Side member of a crop robot, carrying arch, cabinet and battery. Datum: middle of its section; x outboard, y along, z up.

- Steering units, 91.4 wide, enter from below at y ±632 to ±802 and reach z 94. Each hangs on 16 mm bushes through both sides at y ±697 and ±783, z −75; 8.6 kN per bush.
- Arch feet, 100 × 60, are welded on top at y ±778; end plates are welded inside at y ±804 to ±809.
- Nose brackets: M6 at y ±778, z −7 and 69.
- Cabinet on top: M6 at x 28, y ±300; 40 mm cable ports at y −215, −115, 15 and 415.
- Controllers hang through the top in 56 × 140, centred on x 1, y ±530; M6 at x 39, y ±485 and ±575.
- Battery rack below: M8 at x −35 and 23, y ±270; 35 kg at 3 g; 40 mm port at y −215.
- Charge socket on the outboard side: 24.5 mm hole at y −455, z −24, amid four M4 threads 35 × 35 apart.
- Hinge of the cabinet's door on the outboard side: M4 threads at y 0 and ±570, z 62.
- Cables into the arch: 30 mm ports in the top at x 13.5, y ±778.
- Rain and washing. 80 a year.

The steering unit sizes the section. It reaches z 94, so a box 200 high with 4 mm walls leaves 2 mm under the roof, and 100 wide leaves 0.3 on each side. Bending hardly counts: 35 kg at 3 g in mid-span gives 380 N·m, about 4 MPa at the cable ports.

I saw it from 6082-T6 box, 1,626 long, so that it ends 5 mm past each foot and leaves a ledge for the weld. The floor is routed away over 92 × 174 at each end to let the units in. Each bush presses on 16 × 4 mm of wall: 8,600 / 64 = 134 MPa. Sound 6063-T6 would bear about 240, but the end plates' welds, 18 mm from the outer holes, would soften it there to a yield of about 65, which bears only about 100: a quarter too little, so these holes might stretch. 6082-T6 still yields at about 125 beside a weld and bears about 190.

Welding moves the walls, so the bush holes are reamed in line afterwards, and the beam is then powder coated, with these holes, the wall around them and all threads masked: 0.08 mm of coat in the holes would use up the bushes' 0.16 mm of play. The M6 points on top and the M8 points below get rivet nuts, because nobody can hold a nut inside a closed box. Two threaded holes in the floor take vent plugs, which also drain it.

The part in CadQuery (millimetres):

```python
"""Beam. About the middle of its section; x points outboard."""

import cadquery as cq

TRACK = 1150
WHEELBASE = 1480
SIDE_X, CORNER_Y = TRACK / 2, WHEELBASE / 2
BEAM_W, BEAM_H, BEAM_Z = 100, 200, 557
BEAM_L = 1626
BEAM_WALL, BEAM_R = 4, 2  # of 6082-T6, for the end plates' welds soften the wall around the outer bushes
BEAM_ROOM = BEAM_W - 2 * BEAM_WALL
CHARGE_AT, CHARGE_PITCH = (-455, 633), 35
BREATHERS = [(30, y) for y in (-490, 490)]  # they end flush with the beam's floor, and drain it
PORT_D = 40
HOOP_PORT_D = 30
CABINET_PORTS = BATTERY_PORT_Y, POWER_PORT_Y, SIGNAL_PORT_Y, DATA_PORT_Y = -215, -115, 15, 415
WELL_X, WELL_Y, WELL_L = (548, 604), 530, 140  # each corner's controller hangs in a well, which opens into the cabinet
ARM_TOP = 527
BLOCK_BACK = -108
BLOCK_FRONT = 62
BLOCK_PLAY = 2
BLOCK_BOLT_Y, BLOCK_BOLT_Z = 43, 55
SHEAR_BUSH = (10.5, 16, 10)
CARRIER_SCREWS = [(614, -45), (614, 45)]
NOSE_BRACKET_SCREWS = [(38, 93), (38, 169)]
END_PLATE_Y = BLOCK_FRONT + BLOCK_PLAY
HOOP_W = 65
HOOP_Y = 778
HOOP_OUT = 621
HOOP_X = HOOP_OUT - HOOP_W / 2
CABINET_SCREWS = [(603, y) for y in (-300, 300)]
HINGE_SCREWS = (-570, 0, 570)
HINGE_SCREW_Z = 719
CRADLE_SCREWS = [(x, y) for x in (540, 598) for y in (-270, 270)]  # the battery rack's M8 points; x from the robot's middle
CLEAR = {3: 3.4, 4: 4.5, 5: 5.5, 6: 6.6, 8: 9, 10: 11}  # ISO 273 medium
RIVET_NUT = {6: (9, 15), 8: (11, 16)}
RIVET_NUT_HEAD = 0.8


def up(z):
    return z - BEAM_Z - BEAM_H / 2


def from_beam(points):
    return [(x - SIDE_X, y) for x, y in points]


WELL_SCREWS = [(x, end * WELL_Y + y) for end in (-1, 1) for x, y in CARRIER_SCREWS]
SHEAR_HOLES = [(end * CORNER_Y + y, up(ARM_TOP + BLOCK_BOLT_Z)) for end in (-1, 1) for y in (-BLOCK_BOLT_Y, BLOCK_BOLT_Y)]
NOSE_BRACKET_HOLES = [(end * (CORNER_Y + y), z - BEAM_H / 2) for end in (-1, 1) for y, z in NOSE_BRACKET_SCREWS]

top, side = BEAM_H / 2, BEAM_W / 2
roof = cq.Workplane("XY", origin=(0, 0, top))
floor = cq.Workplane("XY", origin=(0, 0, -top))
outboard = cq.Workplane("YZ", origin=(side, 0, 0))

slot_back, slot_front = CORNER_Y + BLOCK_BACK - BLOCK_PLAY, CORNER_Y + END_PLATE_Y
steering_slots = (
    floor.pushPoints([(0, end * (slot_back + slot_front) / 2) for end in (-1, 1)])
    .box(BEAM_ROOM, slot_front - slot_back, BEAM_WALL, centered=(True, True, False))
    .edges("|Z")
    .fillet(5)
)
wells = (
    cq.Workplane("XY", origin=(0, 0, top - BEAM_WALL))
    .pushPoints([(sum(WELL_X) / 2 - SIDE_X, end * WELL_Y) for end in (-1, 1)])
    .box(WELL_X[1] - WELL_X[0], WELL_L, BEAM_WALL, centered=(True, True, False))
    .edges("|Z")
    .fillet(6)
)

beam = (
    cq.Workplane("XY")
    .box(BEAM_W, BEAM_L, BEAM_H)
    .edges("|Y")
    .fillet(BEAM_R)
    .cut(cq.Workplane("XY").box(BEAM_ROOM, BEAM_L, BEAM_H - 2 * BEAM_WALL))
    .cut(steering_slots)
    .cut(wells)
)

# through both sides
beam = (
    beam.copyWorkplane(outboard)
    .pushPoints(NOSE_BRACKET_HOLES)
    .circle(CLEAR[6] / 2)
    .cutBlind(-BEAM_W)
    .copyWorkplane(outboard)
    .pushPoints(SHEAR_HOLES)
    .circle(SHEAR_BUSH[1] / 2)
    .cutBlind(-BEAM_W)
)

# outboard wall: hinges and charge socket
beam = (
    beam.copyWorkplane(outboard)
    .pushPoints([(y, up(HINGE_SCREW_Z)) for y in HINGE_SCREWS])
    .circle(4 / 2)
    .cutBlind(-BEAM_WALL)
    .copyWorkplane(outboard)
    .center(CHARGE_AT[0], up(CHARGE_AT[1]))
    .circle(24.5 / 2)
    .rarray(CHARGE_PITCH, CHARGE_PITCH, 2, 2)
    .circle(4 / 2)
    .cutBlind(-BEAM_WALL)
)

# roof
rivet_d = RIVET_NUT[6][0]
beam = (
    beam.copyWorkplane(roof)
    .pushPoints([(HOOP_X - SIDE_X, end * HOOP_Y) for end in (-1, 1)])
    .circle(HOOP_PORT_D / 2)
    .cutBlind(-BEAM_WALL)
    .copyWorkplane(roof)
    .pushPoints([(0, y) for y in CABINET_PORTS])
    .circle(PORT_D / 2)
    .cutBlind(-BEAM_WALL)
    .copyWorkplane(roof)
    .pushPoints(from_beam(CABINET_SCREWS + WELL_SCREWS))
    .cskHole(rivet_d, rivet_d + 2 * RIVET_NUT_HEAD, 90, depth=BEAM_WALL + 1)
)

# floor
rivet_d = RIVET_NUT[8][0]
underside = cq.Workplane(cq.Plane(origin=(0, 0, -top), xDir=(1, 0, 0), normal=(0, 0, -1)))
beam = (
    beam.copyWorkplane(floor)
    .center(0, BATTERY_PORT_Y)
    .circle(PORT_D / 2)
    .cutBlind(BEAM_WALL)
    .copyWorkplane(floor)
    .pushPoints(BREATHERS)
    .circle(12 / 2)  # M12 x 1.5
    .cutBlind(BEAM_WALL)
    .copyWorkplane(underside)
    .pushPoints(from_beam(CRADLE_SCREWS))
    .cskHole(rivet_d, rivet_d + 2 * RIVET_NUT_HEAD, 90, depth=BEAM_WALL + 1)
)

result = beam
```
